- Cross-member that carries both rear wheels of a 45 kg robot. 50 needed a year.
- Datum: middle of its length, on the axle line, at its underside.
- Wheel blocks press on the underside from 108 to 153 mm out. Their lips, 50.4 mm apart, straddle it. Brakes begin at 153.
- Each block's four M6 screws rise through sleeves of 10 mm outside diameter, 16 mm before and behind the axle line, 116 and 135 out.
- A floor sheet lies 40 mm above the underside.
- Two rails, 25 wide and 40 high, join the front face, 112.5 out.
- M5 screws from below hold lid parts on top: on the middle line at 0 and 16 behind the axle line, and 46 out at 8 behind.
- A belly pan hangs from M5 threads 22 out.
- Load: 1 kN at each tyre, 213 out.

Between wheels and rails the load bends the beam with 1 kN × (213 − 112.5) mm = 100 N m. A box section 50 × 40 × 3 suits the lips, the floor and the rails, and comes as stock. I saw 300 mm of it, which stops 3 mm short of each brake, and drill it in a jig.

The weakest section passes two 10.2 mm sleeve holes in the top and bottom walls. About 4,000 mm³ remains there, so the stress is 25 MPa. Rails and sleeves are welded on, and 6061 keeps roughly 110 MPa beside a weld.

The lid parts' screws bear inside, on the upper wall, and go in through 11 mm holes in the lower one. Heads on the lower wall would squeeze the hollow section as they were tightened.

Two 7 mm holes below take blind rivet nuts for the pan, because a 3 mm wall holds few turns of an M5 thread.

CAD program (CadQuery, mm):

```python
"""Rear beam. X points forward, Y left, Z up. It is drawn in its place in the robot: the brief's datum lies at (-290, 0, 117)."""

import cadquery as cq

SIDES = (1, -1)  # left, right
CLEARANCE = {3: 3.4, 4: 4.5, 5: 5.5, 6: 6.6}
RIVET_NUT_HOLE = 7
REAR_X = -290
FRAME_Z = 117
FRAME_H = 40
TUBE_WALL = 3
FLOOR_Z = FRAME_Z + FRAME_H
REAR_BEAM_W = 50
FLOOR_Y = 150
ACCESS_HOLE = 11  # screws inside a tube go in through the far wall
BEAM_SLEEVE = (7, 10)  # carries the axle clamp's screws through the rear beam
CLAMP_X = 16
CLAMP_YS = (116, 135)
STRUT_SCREW_Y = 46
CLEVIS_X = -298


def pegs(points, z, d, length):
    """Cylinders that run up from these points at this height."""
    return cq.Workplane("XY", origin=(0, 0, z)).pushPoints(points).circle(d / 2).extrude(length)


PAN_SCREWS = [(REAR_X, side * 22) for side in SIDES]
CLAMP_NUTS = [(REAR_X + x, side * y) for side in SIDES for x in (-CLAMP_X, CLAMP_X) for y in CLAMP_YS]
CLEVIS_SCREWS = [(CLEVIS_X - 8, 0), (CLEVIS_X + 8, 0)]
STRUT_SCREWS = [(CLEVIS_X, side * STRUT_SCREW_Y) for side in SIDES]
INSIDE_SCREWS = CLEVIS_SCREWS + STRUT_SCREWS  # their heads bear inside the tube, on its upper wall

tube = (
    cq.Workplane("XZ", origin=(REAR_X, 0, FRAME_Z + FRAME_H / 2))
    .rect(REAR_BEAM_W, FRAME_H)
    .rect(REAR_BEAM_W - 2 * TUBE_WALL, FRAME_H - 2 * TUBE_WALL)
    .extrude(FLOOR_Y, both=True)
)

result = (
    tube
    .cut(pegs(CLAMP_NUTS, FRAME_Z, BEAM_SLEEVE[1] + 0.2, FRAME_H))
    .cut(pegs(PAN_SCREWS, FRAME_Z, RIVET_NUT_HOLE, TUBE_WALL))
    .cut(pegs(INSIDE_SCREWS, FRAME_Z, ACCESS_HOLE, TUBE_WALL))
    .cut(pegs(INSIDE_SCREWS, FLOOR_Z - TUBE_WALL, CLEARANCE[5], TUBE_WALL))
)
```
